Two of these pins, 260 mm apart, carry each detachable crawler of a site robot on the body's frame, which makes 80 a year. Measured from the face of the crawler's 12.7 mm aluminium bar, in which the pin sits in a reamed 16 mm hole, the frame's bronze bush has a 31 mm flange at 9.45 mm and a 20 mm bore that ends at 49 mm; beyond it, inside a tube 31.75 mm square, a 5 mm spring plunger comes in from below at 66.95 mm and stops 7.25 mm short of the pin's axis to lock it. When the robot is slung from the crawlers each pin is bent by up to 76 N m at the bush's flange, and the joint is opened by hand in wet, gritty conditions.

The pin is bent hardest at the bush's mouth, so I keep it full size there: 19.8 mm. With the end screw's 8.5 mm tap hole inside, that gives 76,000 / 736 = 103 MPa. Stainless 303 bears that, doesn't rust in the bush and turns well. The 0.2 mm of play allows for the spacing of the two pins.

A 31 mm collar, 9.45 mm long, sets the crawler's distance and bears on the bush's flange. Behind it a spigot just under 16 mm fills the bar's hole and stops 0.5 mm short of the far side, so that an M10 screw in its end clamps the bar through a 20 mm washer; the screw's 17.5 mm head alone would barely cover the hole, and would crush its edge. At 20 kN of clamping the collar would only begin to lift at about 97 N m.

The locking groove, 14 mm across and 5.8 mm wide, lies beyond the bush, where the pin carries no bending. It clears the plunger's end by 0.25 mm. The last 8 mm taper to 14 mm to find the bush.

The model, in build123d:

```python
"""Coupling pin. z = 0 lies on the face of the crawler's bar; the spring plunger rises into the groove"""

from build123d import *

PLATE = 6.35
BAR = 12.7
PITCH = {3: 0.5, 4: 0.7, 5: 0.8, 6: 1, 8: 1.25, 10: 1.5, 12: 1.75, 16: 2, 20: 2.5}
SEAT = 0.012
LEAD = 0.5
BODY_X = 278
COUPLING_D = 20
COUPLING_SPIGOT = 16
COUPLING_TIP = 208
LATCH_X = 222
COUPLING_PLAY = 0.2  # for the spacing of a crawler's two pins
LATCH_D = 14
LATCH_W = 5.8
BUSH_FLANGE = 31
BUSH_FLANGE_T = 1.5
TRACK_X = 412
SPAN = 208  # between the side plates
PLATE_OUT = SPAN / 2 + PLATE
WING_IN = TRACK_X - PLATE_OUT - BAR
UP = (0, 0, 1)
DOWN = (0, 0, -1)


def on(point, way=UP, across=None):
    """A frame at a point, with its z along way."""
    return Location(Plane(origin=point, x_dir=across, z_dir=way))


def turned(*outline, axis=None, mode=Mode.ADD):
    """Revolves an outline of (diameter, z); a third number is a chamfer on that corner."""
    corners = [Vector(p[0] / 2, p[1]) for p in outline]
    points = []
    for k, (corner, given) in enumerate(zip(corners, outline)):
        neighbours = corners[k - 1], corners[(k + 1) % len(corners)]
        points += [corner + (other - corner).normalized() * given[2] for other in neighbours] if len(given) > 2 else [corner]
    with BuildPart() as body:
        with BuildSketch(Plane.XZ):
            Polygon(*points, align=None)
        revolve(axis=Axis.Z)
    with Locations(*(axis or [Location()])):
        add(body.part, mode=mode)


def about(size):
    return -size / 2, size / 2


def tap(d, depth, frames):
    """Blind threads: the tap drill goes three pitches deeper."""
    core, end = round(d - PITCH[d] + 0.01, 1), depth + 3 * PITCH[d]
    turned((0, 0), (d, 0), (d, -depth), (core, -depth), (core, -end), (0, -end - 0.3 * core), axis=frames, mode=Mode.SUBTRACT)


COUPLING_COLLAR = WING_IN - BODY_X - BUSH_FLANGE_T

pin, tip, groove = COUPLING_D - COUPLING_PLAY, WING_IN - COUPLING_TIP, [WING_IN - LATCH_X + z for z in about(LATCH_W)]
with BuildPart() as coupling:
    turned((0, LEAD - BAR), (COUPLING_SPIGOT - 2 * SEAT, LEAD - BAR, LEAD), (COUPLING_SPIGOT - 2 * SEAT, 0), (BUSH_FLANGE, 0, 0.3), (BUSH_FLANGE, COUPLING_COLLAR, 0.3),
           (pin, COUPLING_COLLAR), (pin, groove[0]), (LATCH_D, groove[0]), (LATCH_D, groove[1]), (pin, groove[1]), (pin, tip - 8), (14, tip), (0, tip))
    tap(10, 20, [on((0, 0, LEAD - BAR), DOWN)])

result = coupling.part
```
